Please design the middle plate of a hoist's upper block. Two cheeks clamp it with 4 mm rivets at (±13.5, 40) and (0, -30) from the axle centre; a 9.3 mm axle passes through. A swivel's 16 mm head, seated at y = 33, and 10 mm shank turn in its plane.

The 10 mm rope's standing end is tied to it below the shell, which ends at y = -36.5, on the centreline: 250 N, 500 N in test.

It also supports the front of the rope lock. In axes turned 12° about the axle, it holds a cam stud's 5.85 mm tail at (38, -32), carrying 250 N, 500 N in test. The lock's moving parts reach to 0.75 mm behind the plate's mid-plane, but stay over 5 mm behind it where x is under 9 and, from there to x = 26, above a line from (9, -46) to (26, -41). A guide swinging about (4, -57) has a 4.5 mm pin at (37, -55) that must stop after 17°. Rope running along x = 20 must not escape forward between y = -25 and -40. Outdoor use; 5,000 a year.

Three jobs meet here: parting the sheaves, anchoring the rope and carrying the lock's front. A flat laser-cut plate would give the rope a square-edged hole and would need a bend for the lock. I cast it in ductile iron, parted at mid-thickness, then drill and paint it. At 5 mm it is thin enough to chill hard, so the foundry anneals it first. Straight sides in the swivel's notch could tear the sand, so they have the outline's 3° of draft, opening the notch by 0.13 mm a side toward each face. At mid-thickness it keeps its seat at y = 33 and 0.75 mm of play round the swivel.

A leg runs down to a ring centred 75 mm below the axle. Its opening is 12 mm for the 10 mm rope, and its 7 mm round section spares the knot.

The wing is also 5 mm thick but steps forward, so that its back face lies on the plate's mid-plane, 0.75 mm clear of the moving parts. It holds the stud in a 6 mm hole. A 6 mm curved slot follows the guide's pin, and its end stops the swing. An apron beside the leg covers the front of the rope's path through the lock.

CAD program (CadQuery, mm):

```python
"""Becket plate. The upper centre plate. Its leg ends in a ring for the rope's standing end; its wing is the front of the lock."""

import math
import cadquery as cq

WALL, PLAY, EDGE_R, ROOT_R = 5, 0.75, 1.2, 2
DRAFT = 1.5
CHEEK_R = 25
NECK_TOP = 42
NECK_RIVETS, LUG_R, TAIL_RIVET = [(-13.5, 40), (13.5, 40)], 6, (0, -30)
RIVET_HOLE = 4.2
AXLE_HOLE = 9.5
STUD_SEAT = 6
SHANK_D, HEAD_D, HEAD_H, SEAT_Y = 10, 16, 4.5, 33
BECKET_Y, BECKET_R, BECKET_T = -75, 9.5, 7
BECKET_SIDE = [(12, BECKET_Y), (9.5, -36), (20, -11)]
FALL, CAM_AT, EAR_R = 12, (38, -32), 10.5
WING_ROOT, WING_TIP, WING_TIP_R, CRANK_L = [(20, -9), (20, -38), (24, -44)], (41, -62), 9.5, 7
SLOT_FOOT, SLOT_PIN, SLOT_PIN_D = (41.5, -63), (37, -55), 4.5
THROAT_COVER = [(-3, -42.5), (26, -41), (26, -13.5), (4, 0)]
GUIDE_AT = (4, -57)
GUIDE_TURN = 17


def turned(point, angle, centre=(0, 0)):
    """The point, turned about a centre."""
    a = math.radians(angle)
    x, y = point[0] - centre[0], point[1] - centre[1]
    return (
        centre[0] + x * math.cos(a) - y * math.sin(a),
        centre[1] + x * math.sin(a) + y * math.cos(a),
    )


def polar(r, angle, centre=(0, 0)):
    return turned((centre[0] + r, centre[1]), angle, centre)


RIVET_HOLES = [(p, RIVET_HOLE) for p in (*NECK_RIVETS, TAIL_RIVET)]
PLATE_HOLES = [((0, 0), AXLE_HOLE), *RIVET_HOLES]
BECKET_HOLES = [*PLATE_HOLES, (turned(CAM_AT, FALL), STUD_SEAT)]


def fillet_near(sketch, r, *points):
    """Round the corners of a sketch that lie at these points."""
    for p in points:
        sketch = sketch.reset().vertices(cq.selectors.NearestToPointSelector((*p, 0))).fillet(r)
    return sketch.reset()


def plate_outline():
    """The round shell with its neck and two neck lugs, the becket leg and the throat cover."""
    x, y = NECK_RIVETS[1]
    leg = [*BECKET_SIDE, *[(-px, py) for px, py in BECKET_SIDE[::-1]]]
    cover = [turned(p, FALL) for p in THROAT_COVER]
    outline = (
        cq.Sketch()
        .circle(CHEEK_R)
        .push([(0, y / 2)])
        .rect(2 * (x + LUG_R), y)
        .reset()
        .push([(0, NECK_TOP / 2)])
        .rect(2 * x, NECK_TOP)
        .reset()
        .push(NECK_RIVETS)
        .circle(LUG_R)
        .reset()
        .polygon([*leg, leg[0]])
        .polygon([*cover, cover[0]])
        .clean()
        .reset()
        .vertices(cq.selectors.BoxSelector((-CHEEK_R, 10, -1), (CHEEK_R, CHEEK_R, 1)))
        .fillet(30)
        .reset()
        .vertices(cq.selectors.BoxSelector((-CHEEK_R, NECK_TOP - 0.1, -1), (CHEEK_R, NECK_TOP + 0.1, 1)))
        .fillet(EDGE_R)
    )
    outline = fillet_near(outline, 30, leg[-2])
    outline = fillet_near(outline, 4, *cover[:2])
    return outline.push([(0, BECKET_Y)]).circle(BECKET_R, mode="s").reset()


def notch_wire(z):
    """The outline of the eye's notch at a height. Like the plate's outline, it has draft from the parting."""
    draft = abs(z) * math.tan(math.radians(2 * DRAFT))
    shank, head, r = SHANK_D / 2 + PLAY + draft, HEAD_D / 2 + PLAY + draft, ROOT_R + draft
    foot, seat, top = SEAT_Y - HEAD_H - 2 - draft, SEAT_Y + draft, NECK_TOP + 2 * LUG_R
    side = [(head, foot + r), (head, seat), (shank, seat), (shank, top)]
    return (
        cq.Workplane(origin=(0, 0, z))
        .polyline([*side, *[(-x, y) for x, y in side[::-1]]])
        .threePointArc(polar(r, 225, (r - head, foot + r)), (r - head, foot))
        .lineTo(head - r, foot)
        .threePointArc(polar(r, -45, (head - r, foot + r)), side[0])
        .wire()
        .val()
    )


def socket_notch():
    """The stepped notch in which an eye swivels. It opens from mid-thickness toward each face."""
    return cq.Workplane(obj=cq.Solid.makeLoft([notch_wire(z) for z in (-WALL, 0, WALL)], True))


def slot_wire(z, r):
    """The outline of the guide's slot at a height, r to each side of the pin's track."""
    swing = GUIDE_TURN - math.degrees(PLAY / math.dist(SLOT_PIN, GUIDE_AT))
    track = [turned(SLOT_PIN, turn, GUIDE_AT) for turn in (swing / 2, swing)]
    return (
        cq.Workplane(origin=(0, 0, z))
        .moveTo(*SLOT_FOOT)
        .lineTo(*SLOT_PIN)
        .threePointArc(*track)
        .wire()
        .offset2D(r)
        .val()
    )


def wing():
    """The slotted arm, cranked forward over the lock. It bears the cam's stud, and its slot ends the guide's swing."""
    tip = [polar(WING_TIP_R, a, WING_TIP) for a in (205, 280, 355)]
    notch, ear, top = [polar(EAR_R, a, CAM_AT) for a in (-45, 3.5, 52)]
    edge = (
        cq.Workplane()
        .moveTo(*top)
        .polyline([*WING_ROOT, tip[0]], includeCurrent=True)
        .threePointArc(tip[1], tip[2])
        .tangentArcPoint(notch, relative=False)
        .threePointArc(ear, top)
        .wire()
        .val()
    )
    plate = fillet_near(cq.Sketch().face(edge), 3, top, WING_ROOT[-1], notch)
    arm = cq.Workplane().placeSketch(plate).extrude(WALL, taper=DRAFT).edges(">Z").fillet(EDGE_R)

    x = WING_ROOT[0][0] + 1
    crank = (
        cq.Workplane("XZ")
        .polyline([(x - CRANK_L, 0), (x + 3 * CRANK_L, 2 * WALL), (x - CRANK_L, 2 * WALL)])
        .close()
        .extrude(100, both=True)
    )

    r = SLOT_PIN_D / 2 + PLAY
    slot = cq.Solid.makeLoft([slot_wire(0, r), slot_wire(WALL, r + WALL * math.tan(math.radians(DRAFT)))])
    return arm.cut(crank).cut(cq.Workplane(obj=slot))


holes = BECKET_HOLES

ring = (
    cq.Workplane(obj=cq.Solid.makeTorus(BECKET_R, BECKET_T / 2))
    .rotate((0, 0, 0), (0, 0, 1), -90)
    .translate((0, BECKET_Y, 0))
)

plate = (
    cq.Workplane()
    .placeSketch(plate_outline())
    .extrude(WALL / 2, taper=2 * DRAFT)
    .mirror("XY", union=True)
    .cut(socket_notch())  # notch for the eye
    .union(ring)
    .union(wing().rotate((0, 0, 0), (0, 0, 1), FALL))
)
for centre, d in holes:
    plate = plate.cut(cq.Workplane(origin=(*centre, -WALL)).circle(d / 2).extrude(3 * WALL))

result = plate
```
